- Closes a cable tray on the side of a robot's turning column, and the gap between tray and motor hood.
- Datum: x and y from the waist axis; z = 0 is the tray's flat rim.
- Tray outline: (-152, -84), (-100, -307), (40, -307), (40, -230), (-12, -84); walls about 11 mm thick, the one at y = -307 16 mm.
- M4 threads in the rim at (-109.5, -241), (-97.5, -294), (34.5, -241), (34.5, -294), (-134, -136) and (-118, -205).
- Hood: an upright face at y = -80, with M5 threads at x = -116 and -50, z = 70.
- Upper arm: when it leans fully back, it swings past this face. Its rough-cast inner side is at y = -91, from about z = 50 up.
- Cable bundle: 20 mm thick. It comes out of the hood with its top 8 mm above the rim, stays level to y = -150, and has dropped below the rim by y = -216.
- Chips and splashes fall on it; it carries no load.
- 100 a year.

A flat lid would press on the cables, which stand 8 mm above the rim next to the hood. So the cover has two levels. Beyond y = -222 it is a 5 mm plate. Toward the hood it rises to 23 mm and is hollowed 18 mm deep from below, which leaves a 5 mm roof and 10 mm over the bundle.

At the hood a 7 mm flange stands up to z = 85 and carries the two M5 screws. The hollow runs out through the foot of this flange, so that the cables can enter. Six M4 screws hold the cover to the rim; the two in the raised part are long ones.

The arm passes the flange 4 mm off. On a plain flange it would pass the heads of the M5 screws only 1.25 mm off, though they are low button heads, 2.75 mm high. A rough casting can be further out than that, and a cap head, 5 mm high, would strike the arm in any case. So both M5 holes have a spot face in the front of the flange, 11 mm across and 3 mm deep, which sinks the button heads and leaves 4 mm of the flange under them.

It is milled from a block of 6061-T6 in two set-ups, and the flange is drilled and spot-faced in a jig. Most of the block becomes chips, because of the tall flange. I accept that at 100 a year: there is no pattern to pay for, and the joint faces come out flat. It is tumbled and painted.

The part in CadQuery (millimetres):

```python
"""Tray cover. The tray's rim, z = 0 in the brief, is at z = 346 here; x and y are the same."""

import cadquery as cq

CLEARANCE = {4: 4.5, 5: 5.5}

HOOD_NEAR = -80
TRAY_PLAN = [(-152, -84), (-100, -307), (40, -307), (40, -230), (-12, -84)]
TRAY_TOP = 346
TRAY_WALL = 11
TRAY_HOOD, TRAY_HOOD_END, TRAY_FLANGE = 369, -222, (431, -87)  # flange: its top and its front face
TRAY_COVER_SEAT = TRAY_TOP + 5
TRAY_COVER_SCREWS = [(-109.5, -241), (-97.5, -294), (34.5, -241), (34.5, -294)]
TRAY_HOOD_SCREWS = [(-134, -136), (-118, -205)]
TRAY_SPOT_FACE = (11, 3)  # it sinks the button heads in the flange, clear of the upper arm: across, deep
TRAY_FLANGE_SCREWS = [(-116, 416), (-50, 416)]


def tray_room():
    """The inside of the tray, open toward the turret."""
    (x0, y0), (x1, y1), (x2, _), (_, y3), (x4, _) = TRAY_PLAN
    w = TRAY_WALL + 0.5
    return [(x0 + w - 6, y0 + 25), (x1 + w - 4, y1 + 16), (x2 - w, y1 + 16), (x2 - w, y3 - 2), (x4 - w - 9, y0 + 25)]


def tray_cover_plan():
    return [(TRAY_PLAN[0][0] - 1, HOOD_NEAR), *TRAY_PLAN[1:4], (TRAY_PLAN[4][0] - 1.5, HOOD_NEAR)]


top, face = TRAY_FLANGE
near = TRAY_PLAN[1][1]

# Side view: cover plate, hood and flange
side = (
    cq.Workplane("YZ")
    .polyline([
        (near, TRAY_TOP), (HOOD_NEAR, TRAY_TOP), (HOOD_NEAR, top), (face, top),
        (face, TRAY_HOOD), (TRAY_HOOD_END, TRAY_HOOD), (TRAY_HOOD_END, TRAY_COVER_SEAT), (near, TRAY_COVER_SEAT),
    ])
    .close()
    .extrude(200, both=True)
)

# Room under the hood
under = (
    cq.Workplane("XY", origin=(0, 0, TRAY_TOP))
    .polyline(tray_room())
    .close()
    .extrude(TRAY_HOOD - 5 - TRAY_TOP)
    .intersect(
        cq.Workplane("XY", origin=(0, TRAY_HOOD_END + 6, 0)).box(400, 300, 1000, centered=(True, False, True))
    )
    .edges("|Z and <Y")
    .fillet(8.5)
)

cover = (
    cq.Workplane("XY", origin=(0, 0, TRAY_TOP))
    .polyline(tray_cover_plan())
    .close()
    .extrude(top - TRAY_TOP)
    .intersect(side)
    .cut(under)
)

# Screw holes
cover = (
    cover
    .copyWorkplane(cq.Workplane("XY", origin=(0, 0, TRAY_COVER_SEAT)))
    .pushPoints(TRAY_COVER_SCREWS)
    .hole(CLEARANCE[4])
    .copyWorkplane(cq.Workplane("XY", origin=(0, 0, TRAY_HOOD)))
    .pushPoints(TRAY_HOOD_SCREWS)
    .hole(CLEARANCE[4])
    .copyWorkplane(cq.Workplane("XZ", origin=(0, face, 0)))
    .pushPoints(TRAY_FLANGE_SCREWS)
    .cboreHole(CLEARANCE[5], *TRAY_SPOT_FACE)
)

result = cover
```
